- Marks and blocks the end of a steering turntable's travel, both ways.
- Fixed to the flat underside of a gear ring, on a 120 mm radius, by two M6 threads 22 mm apart, 16 mm deep.
- The turntable's top lies 10 mm below that face. Flush in it, also at 120 mm radius, are two inductive switches, 12 mm across, sensing steel up to 4 mm away, at ±134° from the dog's middle at straight ahead.
- Two stop screws with heads 13 mm across and 8 mm high stand at ±143°.
- The switch should trip at about 124° and still be covered when the stop is hit, near 130°.
- A pinion passes by; its teeth reach in to 135 mm radius.
- Stop load: 300 N m of steering torque, so 2.5 kN.
- Quantity: 80 a year.

One block does both jobs if its length is right. At 42 mm, its end lies 10° from its middle on the 120 mm radius, so it reaches the switch's centre at 124°. It meets the 13 mm screw head at about 130°, when its middle is only 4° from the switch, which stays covered.

At 8 mm thick it hangs 2 mm above the switches, inside their 4 mm range, and overlaps the stop heads by 6 mm. At 20 mm wide its corners reach a radius of 132 mm, 3 mm inside the pinion's teeth.

There is no height for screw heads, so both holes are countersunk. The cones also locate the dog. The two M6 screws would see about 62 MPa in shear. It is laser-cut S355, which the switches sense well, and zinc plated.

The model, in OpenSCAD:

```openscad
// Limit dog. Hangs under the geared ring, its top as it lies here toward the switches.

$fn = 96;
eps = 0.01;

CLEARANCE = 6.6;  // M6
DOG = [42, 20, 8];
DOG_SCREW = 11;
DOG_SINK = 13.6;
SIDES = [-1, 1];

module pad(size, radius) {
    offset(r = radius) offset(delta = -radius) square(size, center = true);
}

// A through hole with a 90 degree countersink, its mouth at z = 0.
module countersink_hole(d, sink, depth) {
    sink_depth = (sink - d) / 2;
    translate([0, 0, -depth - eps]) cylinder(d = d, h = depth + 2 * eps);
    translate([0, 0, -sink_depth])
        cylinder(r1 = d / 2, r2 = sink / 2 + eps, h = sink_depth + eps);
}

length = DOG[0];
width = DOG[1];
thickness = DOG[2];

difference() {
    linear_extrude(thickness) pad([length, width], 1);
    for (side = SIDES)
        translate([side * DOG_SCREW, 0, thickness])
            countersink_hole(CLEARANCE, DOG_SINK, thickness);
}
```
